This is the upright water tunnel of a hovering thruster in an underwater vehicle's nose, and it also holds the motor, which pushes about 50 N either way with up to 0.9 N m. From the tunnel's axis and the hull's middle plane: a bulkhead stands 83 aft, with M6 bolts 68 above and below; the motor's 40 mm base rests 54 below, on three M3 screws on a 24 circle, and turns a 102 mm propeller; the lead, with a 16 mm plug, leaves aft at 48 below through a split grommet for an 18 hole in a 9.5 wall. Mouth rings continue a cone from radius 53 at 60 to radius 67 at 120, up and down, and reach 10 inside the hull's curved surface; M8 socket bolts with 13 mm heads, and the driver for their 6 mm sockets, must pass fore and aft 9 outboard and 99 up and down, and three liners are needed a year.

Tunnel, motor cup, struts and bolt pads would be many pieces if cut from stock. Sintered in PA12 they are one, with no tool for three a year.

The bore is 106, so the propeller has 2 mm round its tips. The wall is 3. Past 60 from the middle it flares to meet the rings, and it stops 11 inside the hull's surface, 1 short of them.

The motor sits in a cup 48 across on three struts, 6 thick across the flow and 19 deep along it. A third of the thrust on a 29 mm strut is 17 x 29 = 0.5 N m, under 2 MPa. A 9 mm notch in the cup's rim lets the lead out toward its hole.

Two pads, 32 by 18, reach back to the bulkhead and hold heat-set M6 inserts, because a thread in nylon would wear. A boss 9.5 thick takes the grommet. Notches 16 wide in the flares let the driver through.

The part in CadQuery (millimetres):

```python
"""Port bow liner."""

import math
import cadquery as cq

HULL_W, HULL_H, EDGE_R, SKIN = 420, 240, 65, 4
MID = HULL_H / 2
CROWN = 3  # back, belly and front fall away from the centre line, as draft for the formed halves
BOW_SEAM = 620
NOSE_FOOT, NOSE_RAKE, NOSE_CORNER_R = 950, 17, 110
RIM_DEPTH = 10
BOW_FIN_X = 725
TUNNEL_Y, TUNNEL_STANDOFF = 120, 83
CASE_W = 70
PLATE_T = 9.53
BOW_WALL_X = BOW_FIN_X + CASE_W / 2  # the drive bulkhead's face toward the middle
BOW_TUNNEL_X = BOW_WALL_X + PLATE_T + TUNNEL_STANDOFF
RAIL = 20
RAIL_Y = 130
LINER_BOLT_V = 68
TUNNEL_R = 53
MOUTH_R = 67
FLARE_FROM = 60
LINER_WALL = 3
STRUT_V = -48
CUP_D = 48
BASE_D = 40
BASE_H = 12
BASE_PCD = 24
CLEARANCE = {3: 3.4, 4: 4.5, 5: 5.5, 6: 6.6, 8: 9}  # ISO 273 medium
SIDES = (1, -1)  # port, starboard


def sin(degrees):
    return math.sin(math.radians(degrees))


def cos(degrees):
    return math.cos(math.radians(degrees))


def tan(degrees):
    return math.tan(math.radians(degrees))


def nose_body(inset, aft=BOW_SEAM - 40):
    """The port half of the nose as a solid: a raked front, round in plan, with rounded edges."""
    a, h, low = HULL_W / 2 - inset, HULL_H / 2 - inset / cos(CROWN), -HULL_H / 2 - 10
    plans = []
    for v in (low, -low):
        x = NOSE_FOOT + (v + MID) * tan(NOSE_RAKE) - inset / cos(NOSE_RAKE)
        plan = (
            cq.Sketch()
            .polygon([(aft, 0), (x, 0), (x - a * tan(CROWN), a), (aft, a), (aft, 0)])
            .vertices(">XY")
            .fillet(NOSE_CORNER_R - inset)
        )
        plans.append(plan.moved(cq.Location(cq.Vector(0, 0, v))))
    crown = (
        cq.Workplane("YZ")
        .polyline([(y, up * (h - y * tan(CROWN))) for y, up in ((-50, -1), (HULL_W, -1), (HULL_W, 1), (-50, 1))])
        .close()
        .extrude(2 * NOSE_FOOT)
    )
    return (
        cq.Workplane("XY")
        .placeSketch(*plans)
        .loft(ruled=True)
        .intersect(crown)
        .faces("<Z or >Z")  # back and belly
        .edges()
        .filter(lambda e: e.Center().x > aft + 1 and e.Center().y > 1)
        .fillet(EDGE_R - inset)
    )


def turned(profile):
    """A round piece about z, from (radius, z) corners."""
    return cq.Workplane("XZ").polyline(profile).close().revolve(360, (0, 0, 0), (0, 1, 0))


# A rail's centre line
RAIL_CENTRE_Y = RAIL_Y - (SKIN + RAIL / 2) * sin(CROWN)
RAIL_CENTRE_V = MID - RAIL_Y * tan(CROWN) - (SKIN + RAIL / 2) * cos(CROWN)
LEAD_HOLE_D = 18

BASE_V, THRUSTER_LEAD_D = STRUT_V - BASE_H / 2, 6


def motor_mount():
    """The cup for a tunnel motor on three struts; the motor's lead drops into the notch in its rim, along x"""
    section = (
        cq.Sketch()
        .polygon([
            (0, BASE_V - 26),
            (7, BASE_V - 26),
            (CUP_D / 2, BASE_V - 6),
            (CUP_D / 2, BASE_V + BASE_H),
            (0, BASE_V + BASE_H),
            (0, BASE_V - 26),
        ])
        .vertices(">(1,-1,0)")
        .fillet(8)
        .reset()
        .vertices(">(2,-1,0)")
        .fillet(14)
        .reset()
    )
    mount = cq.Workplane("XZ").placeSketch(section).revolve(360, (0, 0, 0), (0, 1, 0))

    r0, r1 = CUP_D / 2 - 8, TUNNEL_R + 1
    strut = cq.Workplane("YZ", origin=(r0, 0, STRUT_V - 2)).slot2D(19, 6, 90).extrude(r1 - r0)
    for turn in (60, 180, 300):
        mount = mount.union(strut.rotate((0, 0, 0), (0, 0, 1), turn))

    base = cq.Workplane("XY", origin=(0, 0, BASE_V))
    mount = mount.cut(base.circle(BASE_D / 2 + 0.3).extrude(2 * BASE_H))
    mount = mount.cut(base.box(CUP_D, THRUSTER_LEAD_D + 3, 2 * BASE_H, centered=(False, True, False)))

    screws = cq.Workplane("XY", origin=(0, 0, BASE_V - 4)).polarArray(BASE_PCD / 2, 60, 360, 3)
    mount = mount.cut(screws.circle(CLEARANCE[3] / 2 + 0.1).extrude(5))
    return mount.cut(screws.circle(3.5).extrude(-30))


LEAD_WAY = cq.Workplane("YZ", origin=(TUNNEL_R + 2, 0, STRUT_V))
INSERT_HOLE = (8, 14)
DRIVER_WAY_D = 16


def lead_boss():
    """On a tunnel's wall, as thick as a bulkhead, for the same split grommet."""
    return LEAD_WAY.workplane(offset=-1.5).circle((LEAD_HOLE_D + 8) / 2).extrude(PLATE_T + 1.5)


def lead_passage():
    """With the grommet out, a motor's moulded plug passes."""
    plug_way = LEAD_WAY.circle((LEAD_HOLE_D + 3) / 2).extrude(-6)
    return plug_way.union(LEAD_WAY.circle(LEAD_HOLE_D / 2).extrude(PLATE_T + 1))


def liner():
    """A port tunnel, with its pads toward +x; it ends 1 mm under the rims, and is notched there for the rails' end bolts and their driver."""
    bore = [(MOUTH_R, -MID), (TUNNEL_R, -FLARE_FROM), (TUNNEL_R, FLARE_FROM), (MOUTH_R, MID)]
    room = (
        nose_body(RIM_DEPTH + 1)
        .translate((-BOW_TUNNEL_X, -TUNNEL_Y, 0))
        .rotate((0, 0, 0), (0, 0, 1), 180)
    )
    pads = (
        cq.Workplane("XY")
        .pushPoints([(TUNNEL_STANDOFF / 2, 0, up * LINER_BOLT_V) for up in SIDES])
        .box(TUNNEL_STANDOFF, 32, 18)
    )
    notches = (
        cq.Workplane("YZ")
        .pushPoints([(TUNNEL_Y - RAIL_CENTRE_Y, up * (RAIL_CENTRE_V + DRIVER_WAY_D)) for up in SIDES])
        .slot2D(3 * DRIVER_WAY_D, DRIVER_WAY_D, 90)
        .extrude(TUNNEL_STANDOFF, both=True)
    )
    return (
        turned([(0, -MID), *[(r + LINER_WALL, v) for r, v in bore], (0, MID)])
        .union(pads)
        .cut(turned([(0, -MID), *bore, (0, MID)]))
        .cut(notches)
        .intersect(room)
        .union(motor_mount())
        .union(lead_boss())
        .cut(lead_passage())
        .copyWorkplane(cq.Workplane("YZ", origin=(TUNNEL_STANDOFF, 0, 0)))
        .pushPoints([(0, up * LINER_BOLT_V) for up in SIDES])
        .hole(*INSERT_HOLE)
    )


result = liner()
```
